- Purpose: give a thin-walled tube of a squat rack a strong thread for a hand-turned locking screw.
- It is welded over a 17 mm hole in a flat face of a 50 mm square steel tube with a 1.5 mm wall. Datum: that face.
- The screw is M16 x 1.5. It passes through into the tube, and in use is turned back and forth by a turn or more.
- The screw's hand knob begins 19 mm out from the face when tight, and can come slightly closer as play is taken up.
- A pin inside the screw carries up to 1,766 N across the axis, 2.5 mm inside the face.
- Six per rack, 60,000 a year. The frame is powder coated afterwards.

A 1.5 mm wall could hold only one turn of this thread, so its 17 mm hole clears the screw and the boss supplies the whole thread. I make it 17 mm high, about one screw diameter, which gives 11 turns and keeps the screw from rocking under the cross load. It also stops 2 mm short of the knob, so the screw can still go in to take up play.

The foot is 26 mm in diameter and 10 mm high. Inside its chamfer it overlaps the 17 mm hole by 4 mm all round and leaves 9 mm of flat tube on each side for the weld. Above it the boss necks to 22 mm.

At 60,000 a year it is cold formed like a weld nut, then tapped, which wastes far less steel than turning from bar. C10C forms and welds well. The outer edges have 0.5 mm chamfers. The thread is masked during coating, since powder in it would jam the screw.

CAD program (FreeCAD, mm):

```python
"""Pin boss."""

import FreeCAD as App
import Part
from FreeCAD import Vector

BOSS_D = 26
BOSS_FOOT = 10
BOSS_NECK = 22
BOSS_H = 17
BOSS_EDGE = 0.5
BARREL_D = 16

foot = Part.makeCylinder(BOSS_D / 2, BOSS_FOOT)
rims = [e for e in foot.Edges if isinstance(e.Curve, Part.Circle)]
foot = foot.makeChamfer(BOSS_EDGE, rims)

neck = Part.makeCylinder(BOSS_NECK / 2, BOSS_H - BOSS_FOOT, Vector(0, 0, BOSS_FOOT))
top_rim = [
    e
    for e in neck.Edges
    if isinstance(e.Curve, Part.Circle) and e.CenterOfMass.z > BOSS_H - BOSS_EDGE
]
neck = neck.makeChamfer(BOSS_EDGE, top_rim)

barrel = Part.makeCylinder(BARREL_D / 2, BOSS_H + 2, Vector(0, 0, -1))

result = foot.fuse(neck).cut(barrel).removeSplitter()
Part.show(result)
```
